This is the round ear on the right side of a guide robot's head. It gives the head its look and hides screws. Datum: the ear's centre, on the shell's outside.

- Screw heads to hide: 16 mm behind the centre, 11 mm above and below it, flush with the shell.
- Holes to hide and use: two of 12 mm in the shell, 15 mm ahead of the centre, 11 mm above and below.
- Behind each hole is a nylon plate with a slot 8 mm long by 6.6 mm high. The plate's face is 4 mm below the shell's outside, and it is 11 mm thick.
- The shell curves away by 4 to 5.5 mm at 45 mm from the centre.
- Up to 110 mm across is free.
- It goes on without tools, and must come off undamaged whenever the head is opened.
- White, to match the head. 100 a year.

It has to hide screws and still come off, so it snaps on. A thin dome with sprung pegs on a doubly curved underside suits powder printing in PA12, which is tough enough to flex many times. It is painted like the head.

The disc is 90 mm across, more than the screws need, so it reads as an ear from a distance. Its face rises 5 mm from rim to middle. The underside follows the shell 0.3 mm off.

Two pegs go through the plate's slots. Each is split into two prongs 2.1 mm thick, which must bend 0.7 mm to let the barbs pass. Over about 16 mm of free length the strain is 1.5 × 2.1 × 0.7 / 16² = 0.9 %, which PA12 takes repeatedly. The barbs hold by 45 degree ramps, so a firm pull of about 30 N frees them. The rim stands only 1 to 3 mm off the shell, too little for fingers, so the cap is pulled off with a 50 mm suction cup set over the pegs; a blade under the rim would mark the paint.

The part in CadQuery (millimetres):

```python
"""Right ear cap, drawn where it sits on the robot: the origin lies on the floor under the drive axle, Z is up and the front is -Y.
The ear's centre on the shell's outside is at about (-135.9, 15, 1202)."""

import math
import cadquery as cq

ROWS = [(1103, 27, -12, 42, 15, 2.3), (1108, 80, -60, 90, 15, 2.4), (1128, 118, -95, 124, 15, 2.5), (1170, 134, -112, 140, 15, 2.6),
        (1220, 135, -115, 143, 15, 2.6), (1280, 122, -101, 131, 15, 2.6), (1320, 94, -75, 105, 15, 2.5), (1340, 54, -38, 68, 15, 2.4),
        (1346, 21, -6, 36, 15, 2.3)]
FULLNESS = 2.3  # of the sides and the back: 2 is an ellipse
SECTIONS = (26, 32)  # sections of the loft, and points round each
WALL = 4
NECK_Y = 15
EAR_D, EAR_Z, EAR_RIM, EAR_TOP = 90, 1202, 133, 138
EAR_PLATE = (56, 40, 11)
PEG_HOLES = [(-15, -11), (-15, 11)]
PEG_SPAN = 8
PEG_BARB = 0.7
PEG_W = 6
PEG_SPLIT = 3.2


def fair(rows):
    """A function of 0 to 1 that runs through a skin's rows as a natural cubic spline."""
    steps = [math.hypot(b[0] - a[0], max(abs(v - u) for u, v in zip(a[1:4], b[1:4]))) for a, b in zip(rows, rows[1:])]
    knots, bends = [0], [[0.0] * len(r) for r in rows]
    for step in steps:
        knots.append(knots[-1] + step)
    for _ in range(40):
        for k, (g, h) in enumerate(zip(steps, steps[1:]), 1):
            bends[k] = [(6 * ((c - b) / h - (b - a) / g) - g * p - h * q) / (2 * (g + h))
                        for a, b, c, p, q in zip(*rows[k - 1:k + 2], bends[k - 1], bends[k + 1])]

    def row(share):
        k = min(max(sum(knot <= share * knots[-1] for knot in knots) - 1, 0), len(steps) - 1)
        t = (share * knots[-1] - knots[k]) / steps[k]
        return [a + (b - a) * t - steps[k] ** 2 * t * (1 - t) * ((2 - t) * p + (1 + t) * q) / 6
                for a, b, p, q in zip(rows[k], rows[k + 1], bends[k], bends[k + 1])]
    return row


head_row = fair(ROWS)


def spot(row, turn):
    """The point of a section at that turn from +X."""
    z, half, front, back, mid, full = row
    u, v = math.cos(math.radians(turn)), math.sin(math.radians(turn))
    power, reach = full if v < 0 else FULLNESS, 1.0
    for _ in range(8):
        a, b = abs(reach * u) ** power, abs(reach * v) ** FULLNESS
        reach -= reach * (a + b - 1) / (power * a + FULLNESS * b)
    return cq.Vector(half * reach * u, mid + (mid - front if v < 0 else back - mid) * reach * v, z)


def surface(share, turn, inset):
    """A point that far under the skin, and the way out there."""
    here = head_row(share)
    around = spot(here, turn + 0.01) - spot(here, turn - 0.01)
    upward = spot(head_row(share + 1e-4), turn) - spot(head_row(share - 1e-4), turn)
    out = around.cross(upward).normalized()
    return spot(here, turn) - out * inset, out


def skin(inset=0):
    """The head as one solid, that far under its outside."""
    (count, points), wires = SECTIONS, []
    for i in range(count + 1):
        ring = [surface(i / count, 90 + 360 * k / points, inset)[0] for k in range(points)]
        if i in (0, count):
            ring = [cq.Vector(p.x, p.y, ring[0].z) for p in ring]
        edge = cq.Edge.makeSpline(ring, periodic=True, parameters=list(range(points + 1)))
        wires.append(cq.Wire.assembleEdges([edge]))
    return cq.Workplane(obj=cq.Solid.makeLoft(wires))


def on_body(z, turn, inset=0):
    """The plane that touches the head at that height and turn: Z points out, Y upward."""
    low, high = 0, 1
    for _ in range(30):
        share = (low + high) / 2
        low, high = (share, high) if surface(share, turn, inset)[0].z < z else (low, share)
    point, out = surface(low, turn, inset)
    return cq.Plane(point, cq.Vector(0, 0, 1).cross(out), out)


def make_left_ear_cap():
    """It hides the head's screws, and snaps behind the ear plate by two split pegs, whose ramps of 45 degrees let go again."""
    back, shank, barb, root = PEG_SPLIT / 2, PEG_SPAN / 2 - 0.3, PEG_SPAN / 2 + PEG_BARB, 0.3 - EAR_PLATE[2]
    crest, rise = root - (barb - shank), EAR_TOP - EAR_RIM
    dome = (EAR_D ** 2 / 4 + rise ** 2) / (2 * rise)
    peg = (
        cq.Workplane("XZ")
        .polyline([(back, 10), (back, crest - 3.5), (shank - 0.5, crest - 3.5), (barb, crest - 0.5), (barb, crest), (shank, root), (shank, 10)])
        .close()
        .extrude(PEG_W / 2, both=True)
        .mirror("YZ", union=True)
    )
    pegs = (
        cq.Workplane(on_body(EAR_Z, 0, WALL + 0.05))
        .pushPoints(PEG_HOLES)
        .eachpoint(lambda loc: peg.val().moved(loc), True)
    )
    seat = skin(-0.3).cut(pegs)
    ball = cq.Workplane(cq.Plane((EAR_TOP - dome, NECK_Y, EAR_Z), (-1, 0, 0), (0, 0, 1))).sphere(dome)
    return (
        cq.Workplane("YZ", origin=(EAR_TOP, NECK_Y, EAR_Z))
        .cylinder(50, EAR_D / 2)
        .intersect(ball)
        .cut(seat)
    )


result = make_left_ear_cap().mirror("YZ")
```
